- Carries the neutral contact of a two-pole breaker. A bar from the phase side turns it through 22°, and both poles must move as one.
- Datum: the axis of a fixed 2 mm pin, contacts closed. y runs back, z up, x along the pin from the middle of the contact arm, outward. In mm.
- Bar: at x=-1.9 it fills y=-4.67 to -1.43, z=4.73 to 7.67, and narrows outward by 0.5° per side. It is pushed in from the partition side, transmits 5 N, and must run on past the arm, which stops against it.
- Contact arm: 1.2 thick, 4.16 bore, turns on this part. Against the bar it stands 1.1° ahead, toward closing, so that neutral touches first.
- Arm's spring: 3.2 outside, 2.3 inside, 6 N; from y=-6.5 to -1.3 at z=-6 in the arm's frame.
- Room: partition at x=-3.2; a 4.3 mm bore round the pin ends at x=3.8.
- 100,000 pieces yearly, in a warm closed box.

Any play on the bar would make one pole lag, so the socket decides this part. It leaves only 0.01 to 0.03 mm per side round the tapered bar. PBT-GF30 V0 keeps such a fit, because it hardly takes up moisture, and injection moulding repeats it. The socket's core is fitted to the first bars moulded.

The socket goes right through, since the bar must also stop the contact arm beyond it. It is turned 1.1 degrees against the rest of the part, so that the spring's seat stays square to the arm. A 0.3 mm bevel leads the bar in, and beyond the bevel at least 1.1 mm of plastic surrounds it.

The web is 2.3 mm thick, 0.15 mm clear of the partition. With the 4.4 mm journal it bears on 6.7 mm of pin, which resists tilting. A 1.2 mm wall takes the spring's 6 N. It hangs from the web by a root only 2.3 mm wide, 1.9 mm above the spring's axis: 6 x 1.9 / 0.55 mm³ = 21 MPa in bending. The spring also lies 1.9 mm to the side of the root's middle, and this twist of 6 x 1.9 / 0.81 mm³ = 14 MPa brings the peak to 28 MPa. PBT-GF30 breaks at about 130 MPa cold and at roughly half of that warm, so the wall holds. A short nose on it centres the coil.

CAD program (FreeCAD, mm):

```python
"""Neutral carrier. X runs back, Y up and Z outward along the pin, with the middle of the contact arm at Z = 4.
Drawn in the arm's frame, which stands 1.1 degrees ahead of the bar."""

import FreeCAD as App
import Part
from FreeCAD import Vector
from math import radians, tan

DRAFT = 0.5
FLOOR = -21
RIM = 20.2
PIN_RUN = 2.15
WEB_T, PHASE_WEB, NEUTRAL_WEB, JOURNAL, JOURNAL_L = 2.3, -14.85, 3.25, 4, 4.4
BAR = (-4.8, -1.3, 4.6, 7.8)
SOCKET_PLAY, SOCKET_MOUTH = 0.02, 0.3  # the neutral carrier is a push fit on the bar, so that both poles move as one
ARM_OFF = 0.75
NEUTRAL_LEAD = 1.1
SEAT = -6.5
SEAT_V = -6
SEAT_T = 1.2


def polygon(points, z):
    points = [Vector(x, y, z) for x, y in points]
    return Part.makePolygon(points + points[:1])


def rectangle(x0, x1, y0, y1, z):
    return polygon([(x0, y0), (x1, y0), (x1, y1), (x0, y1)], z)


def block(x0, x1, y0, y1, z0, z1):
    return Part.makeBox(abs(x1 - x0), abs(y1 - y0), abs(z1 - z0), Vector(min(x0, x1), min(y0, y1), min(z0, z1)))


def rod(at, d, z0, z1):
    return Part.makeCylinder(d / 2, abs(z1 - z0), Vector(*at, min(z0, z1)))


def carrier_body(web, way, outline):
    """The web, the journal of the moving contact and the seat of its spring. The contact lies toward way."""
    plate = polygon(outline + [(SEAT - SEAT_T, -2), (SEAT - SEAT_T, SEAT_V - 2), (SEAT, SEAT_V - 2), (SEAT, SEAT_V + 1.9), (0, SEAT_V + 1.9)], web)
    body = Part.Face(plate).extrude(Vector(0, 0, -way * WEB_T))
    # half a turn puts the seam of the round inside the plate
    boss = rod((0, 0), 2 * 3.2, web, web - way * WEB_T).rotated(Vector(0, 0, 0), Vector(0, 0, 1), 180)
    body = body.fuse(boss).removeSplitter()
    body = body.multiFuse([
        rod((0, 0), JOURNAL, web, web + way * JOURNAL_L),
        block(SEAT - SEAT_T, SEAT, SEAT_V - 2, SEAT_V + 1.9, web, web + way * 2.5),
        block(SEAT, SEAT + 1, SEAT_V - 0.8, SEAT_V + 0.8, web, web + way * 2 * ARM_OFF),
    ]).removeSplitter()
    return body.cut(rod((0, 0), PIN_RUN, FLOOR, RIM))


def socket_outline(inset, z):
    wire = rectangle(BAR[0] + inset, BAR[1] - inset, BAR[2] + inset, BAR[3] - inset, z)
    return wire.rotated(Vector(0, 0, 0), Vector(0, 0, 1), -NEUTRAL_LEAD)


shrunk = (NEUTRAL_WEB - WEB_T / 2 - PHASE_WEB - WEB_T) * tan(radians(DRAFT)) - SOCKET_PLAY
socket = Part.Face(socket_outline(shrunk, 0)).extrude(Vector(0, 0, NEUTRAL_WEB))
mouth = Part.makeLoft([
    socket_outline(shrunk - SOCKET_MOUTH, NEUTRAL_WEB - WEB_T),
    socket_outline(shrunk + SOCKET_MOUTH, NEUTRAL_WEB - WEB_T + 2 * SOCKET_MOUTH),
], True, True)

carrier = carrier_body(NEUTRAL_WEB, 1, [(2, 0), (2, 2), (BAR[1] + 1.2, BAR[3] + 1.1), (BAR[0] - 1.2, BAR[3] + 1.1)])
carrier = carrier.cut(socket).cut(mouth).removeSplitter()

result = carrier
Part.show(result)
```
